Make the slider that carries a prosthetic thumb's turning dome along a curved rail. Datum: the dome's centre, 37 mm from the rail's centre, z outward, x along the rail.

- Rail: flange 12.2 mm wide, radii 32.5–34; web 10 mm, in to radius 31.2. The socket's ridge beneath the carriage reaches radius 30.6.
- Two pawls, 4.2 mm wide, on 2 × 10 mm dowels at x ±6.9, z −0.5, lifting 15°. Their 2.8 mm springs stand at x ±1.9, z −2.05 to 3.2.
- Dome: 8 mm bore, z 2.6–8.2; slides down 1.3 mm to unlock. A washer with an M2.5 screw retains it at z 8.2. Its 13 mm spring stands at z 1.3. Inside radius 10 mm, with 16.7 mm windows over the pawls.
- Its two opposed dogs, on the y axis at 0°: 60° wedges, 1.55 mm round tips at radius 8.07, z −0.4 to 0.7. Lock them at −20°, 0° and 20°.

Loads: 667 N along or across the rail, 11.3 N m bending in the plane of the dogs, 8 N m twist. Greased, but open to sweat. 300 yearly.

Bending decides the post. At 7.96 mm diameter, with two 3 mm spring holes in its root, it keeps about 45 mm³ of section modulus when the dome is turned 20°: 11,300 / 45 = 250 MPa, before any notch effect. I mill post and body in one piece from 420 stainless, hardened to 48 HRC, with a 0.3 mm root fillet. The post is ground afterwards as the dome's bearing. Its M2.5 thread stops well above the root.

The body is 14 mm long. Its T-slots bear on short flat pads near each end, tangent to the rail, so it is guided over most of its length.

On each side a rim out to 9.1 mm radius has three gates, 20° apart. They widen outward, which leaves the metal between them thickest at its root. Twist puts 8,000 / (2 × 8.6) = 465 N on each dog.

A 4.4 mm slot takes the pawls. The ears are thin, so their 2.05 mm holes let the dowels slip in to a shoulder and be bonded.

The part in CadQuery (millimetres):

```python
"""Carriage."""

from math import cos, radians, sin, tan
import cadquery as cq

RAIL_R = 34
RAIL_T = 2.8
RAIL_HALF = 6.1
FLANGE_T, WEB_HALF = 1.5, 5
RAIL_UNDER = RAIL_R - RAIL_T
DOME_AT = 37  # from the rail's centre
CAR_HALF, CAR_CHEEK, CAR_SHOULDER, CAR_TOP, CAR_ROUND = 7, 7.7, -1.8, 1.3, 9.7
EAR_X, EAR_Y, EAR_BOTTOM, EAR_CHAMFER = 9, 5.45, -2.1, 1
EAR_LEAD = 0.25  # the lead-in for a pawl's dowel ends just above the body's shoulder, CAR_SHOULDER
GUIDE_TILT, GUIDE_PAD, GUIDE_PLAY, T_CUTTER_R = 10, 2.5, 0.05, 3  # the greased guide bears on a short flat pad at each end, tangent to the rail
POST_D, POST_PLAY, POST_TOP, POST_THREAD, POST_FILLET = 8, 0.04, 8.2, 3.1, 0.3  # the dome's greased journal
DRUM_R, RIM_R, RIM_Z, RIM_ARC, GATE_W = 7.6, 9.1, (-0.3, 1), 35, 1.6  # a rim on each side of the carriage has three gates for a dog of the dome
RIM_FOOT = 8
GATE_FLARE = 30
PAWL_PIVOT = (6.9, -0.5)
PAWL_HALF = 2.1
PAWL_LIFT = 15
PAWL_BACK = -2.05
PAWL_TOE = 0.6
PAWL_HEEL = 4.4
PAWL_SPRING_X, PAWL_SPRING_TOP, PAWL_SPRING_SEAT = 1.9, 3.2, 3
DOME_LOCK = 20
LEAD_IN, KNOCK_OUT = 0.3, 1.2  # a fit's chamfer, and the way for a punch behind a pin
PADDLE_PIN_D = 2
DOWEL_PLAY = 0.05
PADDLE_PIN_L = 10


def polar(r, angle):
    return r * sin(radians(angle)), r * cos(radians(angle))


def step(point, length, angle):
    return point[0] + polar(length, angle)[0], point[1] + polar(length, angle)[1]


GUIDE = (RAIL_R - FLANGE_T - GUIDE_PLAY) * cos(radians(GUIDE_PAD)), RAIL_R + GUIDE_PLAY  # lip and roof of the carriage's T-slots
GUIDE_RELIEF = (RAIL_R - FLANGE_T - GUIDE_PLAY) * cos(radians(GUIDE_TILT - GUIDE_PAD)) - DOME_AT  # the lips between their pads
PAWL_CEILING = PAWL_PIVOT[1] + (PAWL_PIVOT[0] - PAWL_TOE) * sin(radians(PAWL_LIFT)) + (PAWL_BACK - PAWL_PIVOT[1]) * cos(radians(PAWL_LIFT))  # stops the lifted toe
GATE_FLOOR = RIM_FOOT + 0.02
DRILL_POINT = tan(radians(31))  # height of a 118 degree point, for each unit of radius


def sector(inner, outer, start, end, z0, z1):
    """Part of a ring, between two angles from y toward x."""
    middle = (start + end) / 2
    return (
        cq.Workplane("XY", origin=(0, 0, z0))
        .moveTo(*polar(inner, start))
        .threePointArc(polar(inner, middle), polar(inner, end))
        .lineTo(*polar(outer, end))
        .threePointArc(polar(outer, middle), polar(outer, start))
        .close()
        .extrude(z1 - z0)
    )


def block(x0, x1, y0, y1, z0, z1):
    return cq.Workplane("XY", origin=(x0, y0, z0)).box(x1 - x0, y1 - y0, z1 - z0, centered=False)


def disc(centre, radius, z0, z1):
    return cq.Workplane("XY", origin=(*centre, z0)).circle(radius).extrude(z1 - z0)


def pocket(x0, x1, y0, y1, z0, z1, radius):
    """A block with a cutter's corners."""
    return block(x0, x1, y0, y1, z0, z1).edges("|Z").fillet(radius)


def turned(*profile):
    """A solid of revolution about z, from corners (r, z)."""
    return cq.Workplane("XZ").polyline(profile).close().revolve(360, (0, 0), (0, 1))


def tapped(depth):
    """A blind M2.5 hole, up from z = 0."""
    return turned((0, 0), (1.25, 0), (1.25, depth), (1.025, depth), (1.025, depth + 0.9), (0, depth + 1.3))


def pin_hole(d, face, length, out, lead=LEAD_IN):
    """The hole for a pin that lies about z = 0: a lead-in at the face, a shoulder to stop on, and a way for a punch that ends at -out."""
    r, small = d / 2, KNOCK_OUT / 2
    return turned((0, face + 0.01), (r + lead, face + 0.01), (r + lead, face), (r, face - lead), (r, -length / 2), (small, -length / 2 - (r - small) * DRILL_POINT), (small, -out), (0, -out))


def t_slot(half, start, end, z0, z1):
    """What a T-slot cutter sweeps between two walls at y = -half and half, going from x = start to end."""
    return pocket(min(start, end) - T_CUTTER_R, max(start, end) + T_CUTTER_R, -half, half, z0, z1, T_CUTTER_R)


def wedge(nose, tip, z0, z1):
    """A wedge that widens outward along y from tip; nose is the diameter of its round end."""
    near = step((0, tip + nose / 2), nose / 2, 90 + GATE_FLARE)
    far = step(near, 3, GATE_FLARE)
    return (
        cq.Workplane("XY", origin=(0, 0, z0))
        .moveTo(-near[0], near[1])
        .threePointArc((0, tip), near)
        .lineTo(*far)
        .lineTo(-far[0], far[1])
        .close()
        .extrude(z1 - z0)
    )


def post(stock=0.0):
    """The dome's journal, with a fillet at its root and a lead-in."""
    r = (POST_D - POST_PLAY) / 2 + stock
    return (
        cq.Workplane("XZ")
        .lineTo(r + POST_FILLET + 0.1, 0)
        .lineTo(r + POST_FILLET + 0.1, CAR_TOP)
        .lineTo(r + POST_FILLET, CAR_TOP)
        .tangentArcPoint((r, CAR_TOP + POST_FILLET), relative=False)
        .lineTo(r, POST_TOP - LEAD_IN)
        .lineTo(r - LEAD_IN, POST_TOP)
        .lineTo(0, POST_TOP)
        .close()
        .revolve(360, (0, 0), (0, 1))
    )


lip, roof = GUIDE
slot, side = PAWL_HALF + 0.1, RAIL_HALF + GUIDE_PLAY

rim = sector(DRUM_R - 1, RIM_R, -RIM_ARC, RIM_ARC, *RIM_Z)
for k in (-1, 0, 1):
    rim = rim.cut(wedge(GATE_W, GATE_FLOOR, *RIM_Z).rotate((0, 0, 0), (0, 0, 1), k * DOME_LOCK))
foot = sector(DRUM_R - 1, RIM_FOOT, -RIM_ARC, RIM_ARC, CAR_SHOULDER, RIM_Z[0])

side_view = [(EAR_X, EAR_BOTTOM), (EAR_X, CAR_TOP - EAR_CHAMFER), (EAR_X - EAR_CHAMFER, CAR_TOP)]
ears = (
    cq.Workplane("XZ")
    .polyline(side_view + [(-x, z) for x, z in side_view[::-1]])
    .close()
    .extrude(EAR_Y, both=True)
)

carriage = (
    block(-CAR_HALF, CAR_HALF, -CAR_CHEEK, CAR_CHEEK, -8, CAR_SHOULDER)
    .intersect(cq.Workplane("XY").cylinder(20, CAR_ROUND))
    .cut(cq.Workplane("XZ").center(0, -DOME_AT).circle(RAIL_UNDER).extrude(9, both=True))
    .union(ears)
    .union(disc((0, 0), DRUM_R, CAR_SHOULDER, CAR_TOP))
    .union(post())
    .cut(block(-9, 9, -WEB_HALF - 0.1, WEB_HALF + 0.1, -8, GUIDE_RELIEF))
    .cut(block(-9, 9, -side, side, GUIDE_RELIEF, GUIDE_RELIEF + 1.2))
    .cut(block(-12, 12, -slot, slot, -8, PAWL_CEILING))
)

guide = (
    t_slot(side, -RAIL_R * tan(radians(GUIDE_TILT)), 8, lip, roof)
    .rotate((0, 0, 0), (0, 1, 0), GUIDE_TILT)
    .translate((0, 0, -DOME_AT))
)
heel = pocket(PAWL_HEEL, 12, -slot, slot, PAWL_CEILING, CAR_TOP, 0.76)
spring = disc((PAWL_SPRING_X, 0), PAWL_SPRING_SEAT / 2, PAWL_CEILING, PAWL_SPRING_TOP)
for turn in (0, 180):
    about_z = (0, 0, 0), (0, 0, 1), turn
    carriage = (
        carriage.cut(guide.rotate(*about_z))
        .union(rim.rotate(*about_z))
        .union(foot.rotate(*about_z))
        .cut(heel.rotate(*about_z))
        .cut(spring.rotate(*about_z))
    )

dowel = pin_hole(PADDLE_PIN_D + DOWEL_PLAY, EAR_Y, PADDLE_PIN_L, EAR_Y + 0.1, EAR_LEAD).rotate((0, 0, 0), (1, 0, 0), -90)
for x in (PAWL_PIVOT[0], -PAWL_PIVOT[0]):
    carriage = carriage.cut(dowel.translate((x, 0, PAWL_PIVOT[1])))

carriage = carriage.cut(tapped(POST_THREAD).rotate((0, 0, 0), (1, 0, 0), 180).translate((0, 0, POST_TOP)))

result = carriage
```
